The landing skids of our cargo drone are straight aluminium tubes, 20 mm outside and 17.6 mm inside, cut square. Their open ends need a permanent end piece that covers the sharp cut edge.

The tube's end face is the datum. The skid ends ride 29 mm above level ground and can strike it when the drone rocks on landing, so the piece must not stand out beyond the tube's outside or work loose. Both ends of a tube are closed, one after the other, and air and any water inside must be able to escape. Wet grass and mud are normal.

There are two skids on each drone, so 200 pieces a year.

A small round part at 200 a year is a bar-turning job: turned, drilled and parted in one go. Free-cutting brass would turn fastest, but in wet grass and mud it would make the bare aluminium tube corrode where they meet. The plug must therefore be turned from aluminium, 6061-T6. That also saves weight: about 8 g each instead of 26 g.

The head is 20 mm across, flush with the tube, and 2 mm thick, so it covers the cut edge without a lip that could catch. Its own front rim has a 0.5 mm chamfer, because a square corner there would be a new sharp edge, as wide as the one that the head covers. Behind it, a 12 mm shank of 17.4 mm diameter goes into the 17.6 mm bore. The 0.1 mm left all round is for glue, which holds the plug for good. The shank's end is tapered so that it starts easily and doesn't scrape the glue off.

A 6 mm hole runs right through. Without it, the second plug would compress the air in the tube and creep out before the glue sets. It also lets water drain, but from a level skid only down to the hole's lower edge, 5.8 mm above the bottom of the bore. Up to about 0.1 litre then stays in a skid of 1,470 mm, and runs out when one end is tipped down.

The model, in FreeCAD:

```python
"""Skid plug."""

import FreeCAD as App
import Part
from FreeCAD import Vector

LEAD_IN = 0.5
SKID_D = 20
PLUG_HEAD, PLUG_L, PLUG_PLAY, PLUG_VENT = 2, 12, 0.2, 6
PLUG_CHAMFER = 0.5  # breaks the head's front rim
SKID_WALL = 1.2
PLUG_SHANK = SKID_D - 2 * SKID_WALL - PLUG_PLAY
PLUG_OUTSIDE = [(PLUG_SHANK / 2 - LEAD_IN, -PLUG_L), (PLUG_SHANK / 2, 2 * LEAD_IN - PLUG_L), (PLUG_SHANK / 2, 0), (SKID_D / 2, 0), (SKID_D / 2, PLUG_HEAD - PLUG_CHAMFER), (SKID_D / 2 - PLUG_CHAMFER, PLUG_HEAD)]
outline = [(PLUG_VENT / 2, -PLUG_L), *PLUG_OUTSIDE, (PLUG_VENT / 2, PLUG_HEAD)]

points = [Vector(r, 0, z) for r, z in outline]
profile = Part.Face(Part.makePolygon(points + points[:1]))
body = profile.revolve(Vector(0, 0, 0), Vector(0, 0, 1), 360)

result = body
Part.show(result)
```
